A three-sided wooden funnel forms the root of a robot's trunk. This piece caps its upper right corner at the mouth and holds one strut of the trunk. Datum: the funnel's axis in its mouth plane; x outward through the corner, y up and to the left seen from the front, z forward.

- Panels: outer faces 69.1 mm from the axis, facing 60° to either side of x, and 0.22 mm nearer for each mm back.
- The corner's blunt end: 114 mm out, 0.44 mm nearer for each mm back.
- Panel screw heads, 4.2 mm across, 27 mm behind the mouth; keep clear.
- Strut: 5 mm tube, its end at (105.3, 8.5, 5), leaning 17° toward the axis.
- Strut force: up to 10 N, push or pull.
- Covers the raw edges; dry rooms; 600 a year.

The funnel widens toward its mouth, and that can do part of the holding. The piece is a cap that is pushed on from outside, along x, and glued. The flare stops it from coming straight forward, but not from sliding off along the corner, 0.44 mm outward for each mm forward. Of the strut's 10 N, 7.6 N pull that way, and the glue must hold them. On the 470 mm² that lie on the panels that is under 0.02 N/mm², which a glue for ABS and wood bears many times over.

It is moulded in ABS. Walls follow both panels, 4 mm thick, and the blunt end, 3.6 mm thick, with 0.05 mm for glue, and a 4 mm front wall covers the raw edges. It reaches 16 mm back, short of the screw heads, and inward to 98 mm from the axis. The front's outer edges have 1 mm chamfers.

The strut stands in a six-sided boss, 9 mm across the flats at the socket's floor and widening to its foot for draft. A 3 mm slot splits the boss into two cheeks, so there is no thick lump to sink.

The socket leans 17° to the mould's pull, so it is drilled afterwards: 5.2 mm across and 10 mm deep. The slot is narrower than the strut, so both cheeks still hold it.

CAD program (CadQuery, mm):

```python
"""Right corner. The origin lies on the funnel's axis, 80 mm behind the mouth, at the tool face: the front of the robot's flange that carries the funnel."""

import math
import cadquery as cq

BOND = 0.05
DRAFT = 1  # of the small mouldings
PANEL = 4
MOUTH, HOPPER_R, FLARE = 80, 65, 0.22  # the panels' inner faces lie so far from the funnel's axis, and come nearer toward the back
FUNNEL = (0, 5, 0)  # that axis lies a little above the flange's
CORNER_ANGLE = 30
CORNER_R = 114
CORNER_REACH, CORNER_FROM, CORNER_WALL, CORNER_BOSS = 98, 64, 4, 9  # the grey corner pieces: inner edge, back edge, wall, and the strut's boss
CORNER_SOCKET, BOSS_SLOT, BOSS_SPREAD = (5.2, 10), 3, 1.12  # across and deep; the boss widens so much toward its foot, for draft
ROOT = cq.Vector(87, 65, 85)  # the strut runs from here to the node
NODE = cq.Vector(52, 41, 225)


def polar(r, angle, z=0):
    return cq.Vector(r * math.cos(math.radians(angle)), r * math.sin(math.radians(angle)), z)


def side(angle, out=0):
    """A facet: its direction, its distance in the mouth, and its flare."""
    return angle, HOPPER_R + out * math.hypot(1, FLARE), FLARE


def tip(angle, out=0):
    """A corner's facet flares twice as much as the sides, and so keeps its width."""
    return angle, CORNER_R + out, 2 * FLARE


def distance(facet, z):
    return facet[1] - facet[2] * (MOUTH - z)


def meet(a, b, z):
    """Where two facets meet, z ahead of the tool face."""
    m, n = polar(1, a[0]), polar(1, b[0])
    cross = m.x * n.y - m.y * n.x
    return cq.Vector((distance(a, z) * n.y - distance(b, z) * m.y) / cross, (distance(b, z) * m.x - distance(a, z) * n.x) / cross, z)


def outline(points, normal):
    """The corners of the convex outline round points in a plane, in order."""
    rim = [min(points, key=lambda p: p.toTuple())]
    while True:
        a = rim[-1]
        ahead = [p for p in points if (p - a).Length > 1e-6 and all((p - a).cross(q - a).dot(normal) > -1e-6 for q in points)]
        b = max(ahead, key=lambda p: (p - a).Length)
        if (b - rim[0]).Length < 1e-6:
            return rim
        rim.append(b)


def convex_solid(points):
    """The convex hull of the points."""
    facets = {}
    for i, a in enumerate(points):
        for j, b in enumerate(points[:i]):
            for c in points[:j]:
                normal = (b - a).cross(c - a)
                if normal.Length < 1e-6:
                    continue
                normal = normal.normalized()
                heights = [(p - a).dot(normal) for p in points]
                if max(heights) < 1e-6 or min(heights) > -1e-6:
                    facets[tuple(k for k, h in enumerate(heights) if abs(h) < 1e-6)] = normal
    faces = [
        cq.Face.makeFromWires(cq.Wire.makePolygon(outline([points[k] for k in flat], normal), close=True))
        for flat, normal in facets.items()
    ]
    return cq.Workplane(obj=cq.Solid.makeSolid(cq.Shell.makeShell(faces)))


def corner_block(out, reach, back, front):
    """Round the corner on the x axis, from a reach outward; back and front are depths at the reach and at the tip."""
    return convex_solid([
        meet(side(a, PANEL + out), across, z)
        for a in (-60, 60)
        for depths in (back, front)
        for across, z in zip(((0, reach, 0), tip(0, out)), depths)
    ])


def hexagon_at(plane, flats, z):
    return [plane.toWorldCoords(polar(flats / math.sqrt(3), a, z).toTuple()) for a in range(0, 360, 60)]


# At the floor of the strut's socket, in the corner's frame.
way = (NODE - ROOT).normalized()
socket = (
    cq.Location((0, 0, 0), (0, 0, 1), -CORNER_ANGLE)
    * cq.Location(cq.Plane(ROOT - cq.Vector(*FUNNEL), xDir=(way.z, 0, -way.x), normal=way))
)
plane = cq.Plane(socket)

# A collar that is pushed onto a corner from outside; the funnel's flare keeps it from coming straight forward, and glue from sliding off along the corner.
front = MOUTH + CORNER_WALL
collar = (
    corner_block(CORNER_WALL, CORNER_REACH, (CORNER_FROM, CORNER_FROM + 0.4), (front, front))
    .faces(">Z")
    .edges("not <X")
    .chamfer(1)
)

boss = [p for p in hexagon_at(plane, CORNER_BOSS, 0) + hexagon_at(plane, CORNER_BOSS - 1, CORNER_SOCKET[1]) if p.z > front + 0.5]
middle = sum(boss, cq.Vector(0, 0, 0)) * (1 / len(boss))
foot = [middle + (p - middle) * BOSS_SPREAD for p in boss]
collar = collar.union(convex_solid(boss + [cq.Vector(p.x, p.y, front) for p in foot]))

# a slot cores the boss out to two cheeks
along = plane.zDir
half, rise = BOSS_SLOT / 2, 15
wide = half + rise * math.tan(math.radians(DRAFT))
slot = (
    cq.Workplane(cq.Plane((plane.origin.x, plane.origin.y, front), xDir=(-along.y, along.x, 0), normal=(along.x, along.y, 0)))
    .polyline([(-half, 0), (half, 0), (wide, rise), (-wide, rise)])
    .close()
    .extrude(15, both=True)
)
collar = collar.cut(slot)

corner_room = corner_block(BOND, CORNER_REACH - 1, (CORNER_FROM - 2,) * 2, (MOUTH + 0.3, MOUTH))
collar = collar.cut(corner_room)

# the strut's socket, with the drill's point
d, depth = CORNER_SOCKET
drill = (
    cq.Workplane("XZ")
    .polyline([(0, -1.5), (0.1, -1.5), (d / 2, 0), (d / 2, depth), (0, depth)])
    .close()
    .revolve(360, (0, 0, 0), (0, 1, 0))
)
result = collar.cut(cq.Workplane(obj=drill.val().moved(socket)))
```
